This cover closes the top of a gripper's head against dust and ties its two side walls together. There is no air pressure under it. Put the origin at the centre of its underside, z up. The head is 113 x 63 mm with ends curved to R100. It has M6 threads at x ±42, y ±21.5, and two 4 mm dowels at (33, 27) and (-33, -27) that stand 4 mm proud. Two jaws, 22 mm wide, come up through it. They pivot about y at x = ±42, z = -29, and swing outward by 90° from upright. Their backs are round, 34 mm in radius about the pivot, and should keep the openings nearly shut at every angle. Below the centre a driver rises to z = -2, and users want an M10 screw there to limit its travel. Screw heads mustn't stand above the top. We build 500 a year.

A 10 mm aluminium plate, milled in two set-ups and anodised, follows the head's outline. It is thick enough to sink the M6 heads 6.2 mm and keep 3.8 mm under them.

Each jaw gets a notch 23 mm wide, open at the end so that the jaw can swing flat. The notch starts at x = 27.5. At the underside its edge would lie 32.4 mm from the pivot and foul the 34 mm back. I therefore mill a pocket 2.5 mm deep from below, reaching in to x = 17. The edge that remains is 34.7 mm from the pivot, so the back passes with 0.7 mm, or at least 0.27 mm in the notch's R2.5 corners, and still shuts the notch.

The dowel holes are blind and 4.03 mm wide, so the cover lifts off by hand and the dowels can't work out. At the centre an M10 thread takes the user's screw, which a lock nut can hold at any depth.

The model, in CadQuery:

```python
"""Cover."""

import math

import cadquery as cq

M10 = (10, 1.5, 8.5)
EDGE = 0.5  # chamfer on outside edges
LEAD = 0.4  # lead-in of the dowel holes
HEAD_W = 113
HEAD_D = 63
HEAD_END_R, HEAD_CORNER_R = 100, 1.5
PIVOT_X = 42
COVER_T, NOTCH_X, NOTCH_W, NOTCH_R = 10, 27.5, 23, 2.5
COVER_SCREW_Y, CBORE_D, CBORE_DEPTH, M6_CLEAR = 21.5, 11, 6.2, 6.6
COVER_RELIEF, RELIEF_X, RELIEF_R = 2.5, 17, 6.5  # pockets over the jaws' backs
DOWEL_SLIP = 4.03
DOWEL_X = 33
DOWEL_Y = 27
DOWEL_IN_COVER = 5
DOWEL_DRILL = 3.8
REAMER_ROOM = 1
SIDES = (1, -1)
COVER_SCREWS = [(sx * PIVOT_X, sy * COVER_SCREW_Y) for sx, sy in ((1, 1), (-1, 1), (-1, -1), (1, -1))]
DOWELS = [(s * DOWEL_X, s * DOWEL_Y) for s in SIDES]


def end_pockets(x, r, depth):
    """The room of the pockets at both ends, from x outwards, with corner radius r."""
    return (
        cq.Workplane("XY")
        .rarray(2 * x + HEAD_W / 2, 1, 2, 1)
        .rect(HEAD_W / 2, NOTCH_W)
        .extrude(depth)
        .edges("|Z")
        .fillet(r)
    )


corner_x = math.sqrt(HEAD_END_R**2 - (HEAD_D / 2) ** 2) - (HEAD_END_R - HEAD_W / 2)
head = (
    cq.Workplane("XY")
    .moveTo(-corner_x, -HEAD_D / 2)
    .lineTo(corner_x, -HEAD_D / 2)
    .threePointArc((HEAD_W / 2, 0), (corner_x, HEAD_D / 2))
    .lineTo(-corner_x, HEAD_D / 2)
    .threePointArc((-HEAD_W / 2, 0), (-corner_x, -HEAD_D / 2))
    .close()
    .extrude(COVER_T)
    .edges("|Z")
    .fillet(HEAD_CORNER_R)
)

cover = (
    head.cut(end_pockets(NOTCH_X, NOTCH_R, COVER_T))
    .faces("<Z or >Z")
    .edges()
    .chamfer(EDGE)
    .cut(end_pockets(RELIEF_X, RELIEF_R, COVER_RELIEF))
)

cover = (
    cover.faces(">Z")
    .workplane(origin=(0, 0, COVER_T))
    .hole(M10[0])  # M10: a short set screw keeps dust out; a long screw with a lock nut, in its place, meets the driver and limits its travel
    .faces(">Z")
    .workplane(origin=(0, 0, COVER_T))
    .pushPoints(COVER_SCREWS)
    .cboreHole(M6_CLEAR, CBORE_D, CBORE_DEPTH)
)

hole = (
    cq.Workplane("XZ")
    .polyline(
        [
            (0, 0),
            (DOWEL_SLIP / 2 + LEAD, 0),
            (DOWEL_SLIP / 2, LEAD),
            (DOWEL_SLIP / 2, DOWEL_IN_COVER),
            (DOWEL_DRILL / 2, DOWEL_IN_COVER),
            (DOWEL_DRILL / 2, DOWEL_IN_COVER + REAMER_ROOM),
            (0, DOWEL_IN_COVER + REAMER_ROOM),
        ]
    )
    .close()
    .revolve(360, (0, 0), (0, 1))
)
for x, y in DOWELS:
    cover = cover.cut(hole.translate((x, y, 0)))

result = cover
```
